Two of these a year, one for each finger of a small gripper. The link runs beside a driven crank and keeps the finger from turning as it opens and shuts.

Measured from the fixed pin, the finger's pin is 32 mm away. Both pins are brass sleeves, 3.96 mm in diameter, each with 5.4 mm between its seat and the screw head. The link must turn freely on both.

Space is tight with the jaws shut. The crank's arm, 5.6 mm wide, then lies parallel with its centreline 7.7 mm from the link's. At the finger end the opposite link's pin comes within 7.3 mm.

The pull reaches 50 N when the servo stalls. Room temperature, dry.

A straight bar with two eyes is all the motion needs; the neighbours decide how wide it can be. Eyes of 6.8 mm leave 0.5 mm to the opposite link at the closest point and 1.5 mm to the crank's arm. The bar between them is 5.6 mm wide.

It is 5 mm thick, which leaves 0.2 mm of play above and below on the sleeve. The 50 N pull gives 50 / (2 x 1.4 x 5) = 3.6 MPa beside the hole and under 2 MPa in the bar, so PLA is ample.

I print it flat and solid, which puts the pull along the layers. Printed holes are not round enough for a pivot, so both eyes are reamed to 4 mm, 0.04 mm over the sleeve. A small lead-in underneath helps it onto the sleeve.

The part in FreeCAD (millimetres):

```python
"""Link."""

import math

import FreeCAD as App
import Part
from FreeCAD import Vector

LINK_L = 32
LINK_W = 5.6
LINK_T = 5
EYE_D = 6.8
PIVOT_HOLE_D = 4
LEAD_IN = 0.3


def eye_holes(spots):
    """Reamed eyes, with a lead-in from below."""
    radius = PIVOT_HOLE_D / 2
    tools = []
    for x, y in spots:
        at = Vector(x, y, 0)
        tools.append(Part.makeCylinder(radius, LINK_T, at))
        tools.append(Part.makeCone(radius + LEAD_IN, radius, LEAD_IN, at))
    return tools


eyes = [(0, 0), (0, LINK_L)]

# Outline: straight sides running into the round eyes
side = LINK_W / 2
eye_r = EYE_D / 2
reach = math.sqrt(eye_r**2 - side**2)
p1 = Vector(side, reach, 0)
p2 = Vector(side, LINK_L - reach, 0)
p3 = Vector(-side, LINK_L - reach, 0)
p4 = Vector(-side, reach, 0)
outline = Part.Wire([
    Part.LineSegment(p1, p2).toShape(),
    Part.Arc(p2, Vector(0, LINK_L + eye_r, 0), p3).toShape(),
    Part.LineSegment(p3, p4).toShape(),
    Part.Arc(p4, Vector(0, -eye_r, 0), p1).toShape(),
])

link = Part.Face(outline).extrude(Vector(0, 0, LINK_T))
for hole in eye_holes(eyes):
    link = link.cut(hole)

result = link.removeSplitter()
Part.show(result)
```
